- Closes the back of a speaker figure's head, carries the loudspeaker and lets the sound out. It is in plain view, so no screw or gate mark may show.
- Datum: loudspeaker axis, at the panel's outer face; depths run into the head.
- Head shell: a rebate 46.6 x 42.3 mm with 6 mm corners, 1.5 deep, centred on the axis. Inside it the opening is 45.6 x 41.3.
- Four 1.7 x 6 mm screws come from inside the head, 13 mm to each side and 15.9 above and below. The walls they pass are 1.2 mm thick and end 8.75 mm deep.
- Loudspeaker: 36 mm across, 17 deep, cone 29.6. Its magnet rests on a stop 20.2 mm deep.
- Foam gasket: 36 mm across, 1 thick, to be squeezed by 0.3.
- Loudspeaker mass 23 g; dry rooms.
- 100,000 a year.

The panel is a lid and a loudspeaker mount, and both pull from a mould in one direction. It is injection moulded in ABS, 1.5 mm thick to lie flush, with 0.1 mm of gap all round. A 2 mm lip guides it into the opening.

The loudspeaker's front lies 20.2 - 17 = 3.2 mm deep. With the gasket squeezed to 0.7 mm, its ledge must stand at 2.5 mm, so it is 1 mm high behind the plate. A ring of 36.3 mm bore centres the loudspeaker.

The sound leaves through 73 holes of 1.8 mm on a 3 mm pitch. Together they open 186 mm², about a quarter of the cone's area. All lie inside the ledge's opening.

Four bosses, 3.6 mm across, run into the head to meet the screws' walls and merge with the ring. They take the screws from inside, so the outside stays plain.

At the bottom the ring's wall runs on as a 4 mm wide tab. The mould is fed through its end, which leaves the gate's mark inside the head.

The model, in build123d:

```python
"""Grille panel.

The origin is the middle of the head's underside, with z up. The brief's datum lies at x = 0, y = BACK_Y, z = SPEAKER_Z, and depths run to -y.
"""

import math
from functools import cache
from build123d import *

def tan(degrees):
    return math.tan(math.radians(degrees))


DRAFT, FINE_DRAFT = 1, 0.6  # walls; posts, bores and ribs
LEAD_IN = 0.3
SIDES = (1, -1)
SMALL_PILOT = 1.35
HEAD_W, HEAD_H, HEAD_D, HEAD_R = 50, 45, 40.5, 7
HEAD_WALL, RIM, PANEL_T, PANEL_GAP, PANEL_CHAMFER = 1.5, 1, 1.5, 0.1, 0.15
FACE_Y, BACK_Y = -HEAD_D / 2, HEAD_D / 2
LIP_T, LIP_H = 1.1, 2  # a lip behind each panel guides it into the shell
GATE_TAB_W = 4
GRILLE_ROWS, GRILLE_PITCH, GRILLE_HOLE = (9, 11, 11, 11, 11, 11, 9), 3, 1.8
SPEAKER_Z = (HEAD_H - HEAD_D * tan(DRAFT)) / 2
SEAT_D, SEAT_T, SEAT_H, LEDGE = 36.3, 1.15, 3.6, 1
GRILLE_SCREWS = [(side * 13, SPEAKER_Z + level * 15.9) for side in SIDES for level in SIDES]  # driven from inside the head, toward +y
WELL_END = 11.5
GRILLE_BOSS_D = 3.6


def across(y):
    """The sketch plane at y, with x and z as its axes; a positive extrusion runs forward."""
    return Plane.XZ.offset(-y)


def pins(places, d, y0, y1, draft=0):
    """Round pins along y at the places (x, z): d across at y0, narrowing by the draft on the way to y1."""
    length = abs(y1 - y0)
    planes = [Plane((x, y0, z), z_dir=(0, y1 - y0, 0)) for x, z in places]
    if draft:
        return [Solid.make_cone(d / 2, d / 2 - length * tan(draft), length, plane) for plane in planes]
    return [Solid.make_cylinder(d / 2, length, plane) for plane in planes]


def mouths(places, d, y, way, size=LEAD_IN):
    """Lead-in cones for holes of diameter d that open at y and run the given way."""
    return pins(places, d + 2 * size, y, y + way * 1.5 * size, 45)


def block(x0, x1, z0, z1, y0, y1, draft=FINE_DRAFT, radius=0):
    """A rib or pocket along y: the rectangle given at y0, narrowing by the draft on the way to y1."""
    with BuildPart() as part:
        for y, less in ((y0, 0), (y1, abs(y1 - y0) * tan(draft))):
            with BuildSketch(across(y)) as outline:
                with Locations(((x0 + x1) / 2, (z0 + z1) / 2)):
                    Rectangle(abs(x1 - x0) - 2 * less, abs(z1 - z0) - 2 * less)
                if radius:
                    fillet(outline.vertices(), radius - less)
        loft(ruled=True)
    return part.part


def head_outline(y, inset=0, at=None):
    """The head's outline at y, less the inset, drawn there or at another y. Top and sides taper to the back; the underside is level."""
    less = (y - FACE_Y) * tan(DRAFT)
    with BuildSketch(across(y if at is None else at)) as outline:
        with Locations((0, (HEAD_H - less) / 2)):
            RectangleRounded(HEAD_W - 2 * less - 2 * inset, HEAD_H - less - 2 * inset, HEAD_R - inset)
    return outline.sketch


def panel(y, way):
    """A panel that lies flush in the head's end at y, with a lip that runs the given way."""
    back = y + way * PANEL_T
    with BuildPart() as part:
        edge = RIM + PANEL_GAP
        loft([head_outline(y, edge + PANEL_CHAMFER), head_outline(y, edge, y + way * PANEL_CHAMFER), head_outline(y, edge + PANEL_T * tan(DRAFT), back)], ruled=True)
        outside = HEAD_WALL + PANEL_GAP
        loft([head_outline(y, outside, back), head_outline(y, outside + 0.1, back + way * LIP_H)], ruled=True)
        loft([head_outline(y, outside + LIP_T + 0.1, back), head_outline(y, outside + LIP_T + 0.05, back + way * LIP_H)], ruled=True, mode=Mode.SUBTRACT)
    return part.part


@cache
def make_grille_panel():
    back, centre = BACK_Y - PANEL_T, [(0, SPEAKER_Z)]
    with BuildPart() as plate:
        add(panel(BACK_Y, -1))
        add(block(-8, 8, 0, HEAD_H, back, back - LIP_H, 0), mode=Mode.SUBTRACT)  # the lip makes way for the seat
        add(pins(centre, SEAT_D + 2 * SEAT_T, back, back - SEAT_H, DRAFT))
        add(pins(centre, SEAT_D + 2 * SEAT_T, back, WELL_END, DRAFT)[0] & block(-GATE_TAB_W / 2, GATE_TAB_W / 2, 0, SPEAKER_Z, back, WELL_END))  # the seat's wall runs on as the gate's tab
        add(pins(GRILLE_SCREWS, GRILLE_BOSS_D, back, WELL_END, FINE_DRAFT))
        add(pins(GRILLE_SCREWS, SMALL_PILOT + 0.05, WELL_END, back, FINE_DRAFT) + mouths(GRILLE_SCREWS, SMALL_PILOT + 0.05, WELL_END, 1), mode=Mode.SUBTRACT)
        add(pins(centre, SEAT_D, back - LEDGE, WELL_END, -FINE_DRAFT), mode=Mode.SUBTRACT)
        add(pins(centre, SEAT_D - 2 * LEDGE, back, back - LEDGE, -DRAFT), mode=Mode.SUBTRACT)
        with BuildSketch(across(BACK_Y)):
            for row, count in enumerate(GRILLE_ROWS):
                with Locations((0, SPEAKER_Z + (row - len(GRILLE_ROWS) // 2) * GRILLE_PITCH)):
                    with GridLocations(GRILLE_PITCH, 0, count, 1):
                        Circle(GRILLE_HOLE / 2)
        extrude(amount=PANEL_T, mode=Mode.SUBTRACT)
    return plate.part


result = make_grille_panel()
```
